- Clamps a slide-on solenoid coil to a hydraulic valve, and comes off whenever the coil is changed or turned. 100,000 a year.
- Datum: the coil's flat outer face, 55 mm across with a 32.3 mm bore. Heights run outward from it.
- A steel tube stands through the coil: 32 mm plain up to 2 mm, a 29.7 mm relief to 5 mm, then M32 x 1.5 to its end at 16 mm.
- An O-ring, 31.5 x 2 mm, lies round the tube on the coil face. It must be squeezed 10 to 30% against both, for IP65.
- A 29 mm override button on the tube's axis fills 23.5 to 28.5 mm and moves 7.5 mm inward. The part must pass over it, leave it free for a tool, and keep flat objects from pressing it.
- Tightening torque: about 6 N m.
- Air at 40 °C, oil splashes, a winding at up to 120 °C.
- Room: 63 mm across, 45 mm high.

The nut must clamp, seal and leave the override button free. One moulding in PA6-GF30 does all three, and stands the oil and heat. At this volume a mould with an unscrewing thread core pays.

- **Seat:** a 45 degree cone, 2.8 mm deep, wedges the O-ring into the corner between tube and coil. The largest circle that fits there is 0.586 x 2.8 = 1.64 mm, so the 2 mm cord is squeezed 18%. The cone also starts the thread beyond the tube's plain part.
- **Foot:** 41.5 mm outside and 37.6 inside, 242 mm². At 6 N m the clamp force is about 6 / (0.2 x 0.032) = 940 N, or 3.9 N/mm².
- **Mouth:** 29.8 mm, 0.4 mm clear of the button all round. The nut is 28.5 mm long, so it ends flush with the button.
- **Outside:** twelve flutes, 1.5 mm deep, give grip and hold the nut while the core unscrews. The mould parts at the 44.5 mm collar, with 0.6 degrees of draft. Two slides form the groove near the end.

The part in build123d (millimetres):

```python
"""Coil nut."""

from math import radians, tan
from build123d import *

BREAK = 0.5
MOULD_DRAFT = 0.6
NUT_L, NUT_FOOT_D, NUT_FOOT_L = 28.5, 41.5, 3
COLLAR_D, COLLAR_FROM, COLLAR_TO = 44.5, 7, 9.5
GRIP_D, GRIP_TO = 42.5, 15
NOSE_D, NOSE_Z, NUT_GROOVE_D, NUT_GROOVE_W = 36, 25, 34.5, 2
FLUTES, FLUTE_R, FLUTE_DEPTH = 12, 4.5, 1.5
NUT_MOUTH = 29.8
NUT_SEAT, NUT_THREAD_TO = 2.8, 22  # the conical seat wedges an O-ring against both coil and tube
TUBE_D = 32
UPRIGHT = (Align.CENTER, Align.CENTER, Align.MIN)


def lean(height, angle):
    return height * tan(radians(angle))


def turned(*profile, mode=Mode.ADD):
    """Revolves a closed profile of (diameter, z) about the z axis."""
    revolve(Face(Wire.make_polygon([(d / 2, 0, z) for d, z in profile])), Axis.Z, mode=mode)


def rod(d, z0, z1, mode=Mode.ADD):
    with Locations((0, 0, z0)):
        Cylinder(d / 2, z1 - z0, align=UPRIGHT, mode=mode)


with BuildPart() as nut:
    with BuildSketch(Plane.XZ):
        with BuildLine():
            grip = Line((GRIP_D / 2, COLLAR_TO), (GRIP_D / 2 - lean(GRIP_TO - COLLAR_TO, MOULD_DRAFT), GRIP_TO))
            dome = TangentArc(grip @ 1, (NOSE_D / 2, NOSE_Z), tangent=grip % 1)
            foot = Polyline(dome @ 1, (0, NOSE_Z), (0, 0), (NUT_FOOT_D / 2, 0), (NUT_FOOT_D / 2 + lean(NUT_FOOT_L, MOULD_DRAFT), NUT_FOOT_L))
            blend = TangentArc(foot @ 1, (COLLAR_D / 2 - lean(COLLAR_TO - COLLAR_FROM, MOULD_DRAFT), COLLAR_FROM), tangent=foot % 1)
            Polyline(blend @ 1, (COLLAR_D / 2, COLLAR_TO), grip @ 0)
        make_face()
    revolve(axis=Axis.Z)
    with BuildSketch(Plane.XY.offset(COLLAR_TO)), PolarLocations(GRIP_D / 2 - FLUTE_DEPTH + FLUTE_R, FLUTES, start_angle=180 / FLUTES):
        Circle(FLUTE_R)
    extrude(amount=NOSE_Z - COLLAR_TO, taper=-MOULD_DRAFT, mode=Mode.SUBTRACT)
    rod(NUT_GROOVE_D, NOSE_Z, NUT_L)
    rod(NOSE_D, NOSE_Z + NUT_GROOVE_W, NUT_L)
    fillet(nut.edges().sort_by(Axis.Z)[-1], BREAK)
    turned((0, 0), (TUBE_D + 2 * NUT_SEAT, 0), (TUBE_D, NUT_SEAT), (TUBE_D, NUT_THREAD_TO),
           (NUT_MOUTH + 2 * lean(NUT_L - NUT_THREAD_TO, MOULD_DRAFT), NUT_THREAD_TO), (NUT_MOUTH, NUT_L), (0, NUT_L), mode=Mode.SUBTRACT)

result = nut.part
```
